The 9 mm slot along a rodless cylinder's barrel must stay covered against carton dust while a carriage moves 37.5 mm either way from the middle, about 2.4 million strokes a year at -10 to +60 °C. The cover lies in a rebate 14.4 mm wide on two magnetic strips, whose tops are 64.7 mm above the bore axis, and may not stand above the barrel's top at 65 mm; at mid-stroke the carriage lifts its underside to 74.2 mm as far as 68 mm from the middle and lets it down again by 150 mm. At each end, two M4 screws 224.5 and 233.5 mm from the middle clamp it between flat plates, and 600 are needed a year.

The cover has to be magnetic, springy and thin enough to lie flush. Hard-rolled 301 stainless strip does all three, and 0.3 mm fills the height above the magnets exactly.

Its path over the carriage makes S-bends of 179 mm radius. Bending stress is 190,000 × 0.3 / (2 × 179) = 160 MPa, far below the yield of hard strip, so it springs flat after each pass. It is therefore cut flat and never formed.

At 14 mm wide it has 0.2 mm a side in the rebate. The developed length is about 479.5 mm, of which the arch uses 1.5 mm. The four clamping holes are 5.5 mm for M4 screws; the 0.75 mm of play each way lets the fitter set the slack before tightening. The surface is blackened.

CAD program (FreeCAD, mm):

```python
"""Cover band."""

import math
import FreeCAD as App
import Part
from FreeCAD import Vector

SQUARE = 130
BARREL_LENGTH = 430
HALF, BARREL_END = SQUARE / 2, BARREL_LENGTH / 2
COVER_WIDTH, COVER_THICK = 14, 0.3
COVER_Z = HALF - COVER_THICK
COVER_TAIL = 24
CHEEK_Z = 73
WEB_END = 58
WEDGE_PROUD = 1.2
COVER_RAMP = (WEB_END + 10, CHEEK_Z + WEDGE_PROUD, 150, COVER_Z)
STRAP_X = 14
STRAP_PITCH = 9
STRAP_HOLES, COVER_HOLE = [STRAP_X - STRAP_PITCH / 2, STRAP_X + STRAP_PITCH / 2], 5.5  # the band's wide holes let its slack be set
SIDES = (1, -1)


def ramp_radius(x0, z0, x1, z1):
    return ((x1 - x0) ** 2 + (z1 - z0) ** 2) / (4 * (z1 - z0))


def ramp(x0, z0, x1, z1, lift=0.0):
    """Five points on the two arcs of a band's S-bend, lift above its line."""
    radius, angle = ramp_radius(x0, z0, x1, z1), 2 * math.atan(abs(z1 - z0) / (x1 - x0))
    first = [(x0 + abs(radius - lift) * math.sin(a), z0 + radius - (radius - lift) * math.cos(a)) for a in (0, angle / 2, angle)]
    second = [(x1 - abs(radius + lift) * math.sin(a), z1 - radius + (radius + lift) * math.cos(a)) for a in (angle / 2, 0)]
    return first + second


def band_line(bend, end, lift=0.0):
    """A band's path from cap to cap, in x and z."""
    p = ramp(*bend, lift)
    right, left = [[Vector(side * x, 0, z) for x, z in p] for side in SIDES]
    line = [
        Part.LineSegment(Vector(-end, 0, left[4].z), left[4]),
        Part.Arc(left[4], left[3], left[2]),
        Part.Arc(left[2], left[1], left[0]),
        Part.LineSegment(left[0], right[0]),
        Part.Arc(*right[:3]),
        Part.Arc(*right[2:]),
        Part.LineSegment(right[4], Vector(end, 0, right[4].z)),
    ]
    return [curve.toShape() for curve in line]


end = BARREL_END + COVER_TAIL
top = band_line(COVER_RAMP, end, COVER_THICK)
bottom = band_line(COVER_RAMP, end)
right_cap, left_cap = [Part.makeLine(Vector(side * end, 0, COVER_Z + COVER_THICK), Vector(side * end, 0, COVER_Z)) for side in SIDES]
profile = Part.Face(Part.Wire(top + [right_cap] + bottom[::-1] + [left_cap]))
profile.translate(Vector(0, -COVER_WIDTH / 2, 0))
band = profile.extrude(Vector(0, COVER_WIDTH, 0))

holes = [Part.makeCylinder(COVER_HOLE / 2, 2, Vector(side * (BARREL_END + x), 0, HALF - 1)) for x in STRAP_HOLES for side in SIDES]
band = band.cut(holes)

result = band
Part.show(result)
```
